A robot's supply leads plug in at the back of its cast base. This part closes the opening there and carries the sockets.

- The opening is 240 wide and 110 high with 15 mm corners, in the middle of a machined iron face 300 × 172 mm. Measure from its centre.
- Two size 24 B panel sockets lie lengthwise, one above the other. One of them carries 400 V. Each has a flange of 140 × 43, needs a cut-out of 108 × 35, and has four M4 screws at 130 × 32.
- Inside, 89 mm to one side of the centre, a cable bracket is fixed by two M6 screws, 50 mm apart vertically. They enter from inside.
- A flat rubber gasket, 1.2 mm thick when squeezed, must keep out water jets.
- Heavy plugs are pushed in and pulled out by hand.
- The base's threads are still free to place.
- 200 a year.

The plate has to squeeze a gasket, take the push of two heavy plugs, and hold threads for screws from both sides. Mild steel 8 mm thick does all three: it gives the bracket's and the sockets' screws at least eight turns of thread, with no nuts to hold behind it.

The outline is 292 × 160 mm, just inside the iron face. Eight M6 screws run round the opening, with their centres 13 to 14 mm outside its edge and 12 mm from the plate's edge. Along the top and bottom they are about 90 mm apart, so the gasket is pressed evenly.

The sockets sit 60 mm apart, which leaves 17 mm between their flanges. Laser cutting makes the outline and both cut-outs without tooling, and the holes are drilled and tapped afterwards. Those threads run right through, so their screws need sealing thread locker. The plate is tumbled to take off sharp edges, then powder coated with its threads plugged, as powder would clog them.

Paint, rubber and thread locker lie between the plate and the base, so without an earth lead of its own a loose 400 V wire could make it live. One more M6 thread, 89 mm from the centre on the side away from the bracket, takes that lead. A ring 20 mm across round it on the inner face is masked from the powder, so the lead's terminal lies on bare steel and the thread locker does no harm. An M6 × 10 screw with a spring washer holds it from inside, and the joint is greased against rust.

A 4 mm² earth lead runs from there to the base, long enough to be fixed at both ends before the plate is closed. The base's designer is asked for an M6 thread for this lead alone, 12 mm deep, just inside the opening, with a ring 20 mm across left bare round it.

The model, in CadQuery:

```python
"""Connector plate. Seen from outside, x is up and y to the left, from the opening's centre; z = 0 on the gasket's side."""

import cadquery as cq


def grid(xs, ys):
    return [(x, y) for x in xs for y in ys]


CLEARANCE = {6: 6.6}
CONNECTOR_PLATE, CONNECTOR_THICK, CONNECTOR_SCREWS = (292, 160), 8, grid((-68, 68), (-134, -45, 45, 134))  # M6
SOCKET_CUT = (108, 35)
SOCKET_Z = 30
SOCKET_SCREWS = grid((-65, 65), (-16, 16))  # M4
HARNESS_Y = -112
EARTH_SPOT = (0, -89)  # M6, for the earth lead; on the gasket's side a ring 20 across is left bare of paint
SHEET = 2
J4_BOX_WIDE = 220
J4_BRACKET_SCREWS = grid((-25, 25), (-85, 85))  # M6

J4_BRACKET_Y = J4_BOX_WIDE / 2 - SHEET
ANGLE_SCREWS = [(z, J4_BRACKET_Y - y) for z, y in J4_BRACKET_SCREWS[1::2]]  # in the cable bracket's foot

sheet = (
    cq.Workplane("XY")
    .rect(*CONNECTOR_PLATE[::-1])
    .extrude(CONNECTOR_THICK)
    .edges("|Z")
    .fillet(10)
)
windows = (
    cq.Workplane("XY")
    .pushPoints([(SOCKET_Z, 0), (-SOCKET_Z, 0)])
    .rect(*SOCKET_CUT[::-1])
    .extrude(CONNECTOR_THICK)
    .edges("|Z")
    .fillet(3)
)

result = (
    sheet.cut(windows)
    .faces(">Z")
    .workplane(origin=(0, 0, 0))
    .pushPoints(CONNECTOR_SCREWS)
    .hole(CLEARANCE[6])
    .pushPoints([(v + s * SOCKET_Z, u) for s in (1, -1) for u, v in SOCKET_SCREWS])
    .hole(4)
    .pushPoints([(u, -HARNESS_Y - v) for u, v in ANGLE_SCREWS] + [EARTH_SPOT])
    .hole(6)
)
```
